Front shell of a prosthetic thumb, which also has to carry the thumb's stop. Datum: the hinge axis along x; z along the thumb, the front at −y.

The thumb's rear half ends on the plane y = −3. It is about 23 wide at z = 12 and 17 at z = 41, with its tip beyond z = 45. It has 2.3 mm holes along y at z = 17 and 29, whose screw heads sit 2.6 mm behind the plane, and round them recesses of 4 mm, 0.8 deep. Its hinge cheeks have a radius of 7. The screws are 2 × 6 tapping.

The base's nose, radius 7.5 and 16 wide, turns inside. Its chin is a flat face that runs from the nose to 11.5 mm from the axis, 87° from z toward −y. When index and thumb pinch at stall, the thumb leans on the chin with 322 N mm about the hinge.

Indoor use, often handled. Five a year.

The stop sets the lower end, the rest is a shell. 322 N mm at about 9.4 mm from the hinge is 34 N. The cap's lower edge is a flat at 87° that lands on the chin over roughly 25 mm², so the resin sees little more than 1 MPa.

That force runs along the seam and would shear the screws. Two spigots, 3.8 mm wide and 0.8 high, take it in the rear half's recesses; the screws only hold the cap shut. They enter from behind and bite into two columns, whose blind holes end 4 mm in front of the seam, so the front has no holes.

Walls are 2.2 mm. The inside clears the turning nose by 0.3 and the cheeks by 0.2. The lower end is rounded to an ellipse, and the front has a nail-like facet, 13 × 28 and 0.3 deep, which leaves a wall of 1.9 behind it.

It is printed in resin, rim down. The spigots stand 0.8 proud of the rim, so supports carry the rim as well as the inside, and the face that is seen and touched stays clean.

The model, in CadQuery:

```python
"""Thumb cap."""

import math
import cadquery as cq

THUMB_POSE = 35
GAP = 0.25                                  # between printed faces that slide
SMALL_PILOT = 1.6
BOSS, DOWEL_D, DOWEL_H = 5.4, 3.8, 0.8      # screw bosses, and the spigots on them that locate a cover
BASE_HALF = 8
BASE_NOSE = 7.5
BASE_CHIN = 122
THUMB_ROWS = [(-8, -11, 11, -10, 9, 3.4), (2, -11.5, 11.5, -11, 9.6, 3.2), (12, -11.6, 11.6, -11, 9.8, 2.8), (24, -11, 11, -9.6, 9, 2.6), (34, -10, 10, -7.6, 8, 2.5),
              (41, -8.6, 8.6, -5.6, 7.2, 2.4), (45.5, -6, 6, -3, 6, 2.2), (47.5, -2.4, 2.4, 0, 4, 2)]
THUMB_SEAM, THUMB_CHEEK, THUMB_SCREWS, THUMB_SCREW_SEAT, THUMB_ROOM = -3, 7, (17, 29), 2.6, (10.5, 37)
NAIL, NAIL_Z, NAIL_DEPTH = (13, 28), 27.5, 0.3    # the long, nail-like facet on the cap
CAP_END = (8.5, 8.6)                        # middle and half height of the ellipse that ends the cap
FAR = 200


def section(z, x0, x1, y0, y1, n):
    """The outline across z. n: 2 an ellipse, 4 nearly square."""
    x, half, mid, edges = (x0 + x1) / 2, (x1 - x0) / 2, (y0 + y1) / 2, []
    for high in (y1 - mid, y0 - mid):
        turns = [k * math.pi / 400 for k in range(401)]
        fine = [cq.Vector(x + half * math.copysign(abs(math.cos(t)) ** (2 / n), math.cos(t)), mid + high * round(math.sin(t), 12) ** (2 / n), z) for t in turns]
        run = [0]
        for a, b in zip(fine, fine[1:]):
            run.append(run[-1] + (b - a).Length)
        points = [fine[0]]
        for k in range(1, 12):
            s = run[-1] * k / 12
            i = sum(r <= s for r in run) - 1
            points.append(fine[i] + (fine[i + 1] - fine[i]) * ((s - run[i]) / (run[i + 1] - run[i])))
        points.append(fine[-1])
        ways = [cq.Vector(0, math.copysign(run[-1] / 12, way * high), 0) for way in (1, -1)]
        edges.append(cq.Edge.makeSpline(points, tangents=ways, parameters=list(range(13)), scale=False))
    return cq.Wire.assembleEdges(edges)


def even(rows, count=22):
    """Rows at even steps, on curves that pass through the given ones and never overshoot them."""
    steps = [math.hypot(b[0] - a[0], max(abs(v - u) for u, v in zip(a[1:5], b[1:5]))) for a, b in zip(rows, rows[1:])]
    rates = [[(v - u) / h for u, v in zip(a, b)] for a, b, h in zip(rows, rows[1:], steps)]
    slopes = [rates[0], *([2 * p * q / (p + q) if p * q > 0 else 0 for p, q in zip(a, b)] for a, b in zip(rates, rates[1:])), rates[-1]]
    for i in range(count):
        s, k = i * sum(steps) / (count - 1), 0
        while k < len(steps) - 1 and s > steps[k]:
            s, k = s - steps[k], k + 1
        t, h = s / steps[k], steps[k]
        yield [a + (b - a) * t * t * (3 - 2 * t) + h * t * (1 - t) * ((1 - t) * p - t * q) for a, b, p, q in zip(rows[k], rows[k + 1], slopes[k], slopes[k + 1])]


def body(rows):
    """A smooth solid along z through rows."""
    return cq.Workplane(obj=cq.Solid.makeLoft([section(*row) for row in even(rows)]))


def inset(rows, wall):
    """The rows of the room inside a wall."""
    out = []
    for k, row in enumerate(rows):
        a, b = rows[max(k - 1, 0)], rows[min(k + 1, len(rows) - 1)]
        step = lambda i: wall * math.hypot(1, (b[i] - a[i]) / (b[0] - a[0]))
        out.append((row[0], row[1] + step(1), row[2] - step(2), row[3] + step(3), row[4] - step(4), row[5]))
    return out


thumb = body(THUMB_ROWS)
screws = [(0, z) for z in THUMB_SCREWS]

# room inside, with bosses for the screws
room = (
    body(inset(THUMB_ROWS[1:6], 2.2))
    .intersect(cq.Workplane("XY", origin=(0, 0, THUMB_ROOM[0])).rect(60, 60).extrude(THUMB_ROOM[1] - THUMB_ROOM[0]))
    .cut(cq.Workplane("XZ").pushPoints(screws).circle((BOSS + 1.2) / 2).extrude(30, both=True))
)

# side profile: the seam, the chin and the clearance round the hinge
chin = 1 / math.tan(math.radians(BASE_CHIN - THUMB_POSE))
side = (
    cq.Workplane("YZ")
    .polyline([(THUMB_SEAM, -THUMB_SEAM * chin), (THUMB_SEAM, FAR), (-20, FAR), (-20, 20 * chin)])
    .close()
    .extrude(20, both=True)
    .cut(cq.Workplane("YZ").circle(THUMB_CHEEK + 0.2).extrude(25, both=True))
    .cut(cq.Workplane("YZ").circle(BASE_NOSE + 0.3).extrude(BASE_HALF + GAP, both=True))
)

# round lower end
end = (
    cq.Workplane("XZ", origin=(0, 0, CAP_END[0]))
    .ellipse(THUMB_ROWS[2][2] + 0.4, CAP_END[1])
    .extrude(20, both=True)
    .union(cq.Workplane("XZ", origin=(0, 0, CAP_END[0] + FAR / 2)).rect(FAR, FAR).extrude(20, both=True))
)

nail = (
    cq.Workplane("XZ", origin=(0, THUMB_SEAM, NAIL_Z))
    .slot2D(NAIL[1], NAIL[0], 90)
    .extrude(20)
    .cut(thumb.translate((0, NAIL_DEPTH, 0)))
)

cap = thumb.cut(room).intersect(side).intersect(end).cut(nail)

# spigots round the screws, standing on the seam
for z in THUMB_SCREWS:
    dowel = cq.Solid.makeCone(DOWEL_D / 2, DOWEL_D / 2 - 0.3, DOWEL_H, cq.Vector(0, THUMB_SEAM, z), cq.Vector(0, 1, 0))
    cap = cap.union(cq.Workplane(obj=dowel))

pilots = cq.Workplane("XZ").pushPoints(screws).circle(SMALL_PILOT / 2).extrude(6.6 - THUMB_SEAM - THUMB_SCREW_SEAT)

result = cap.cut(pilots)
```
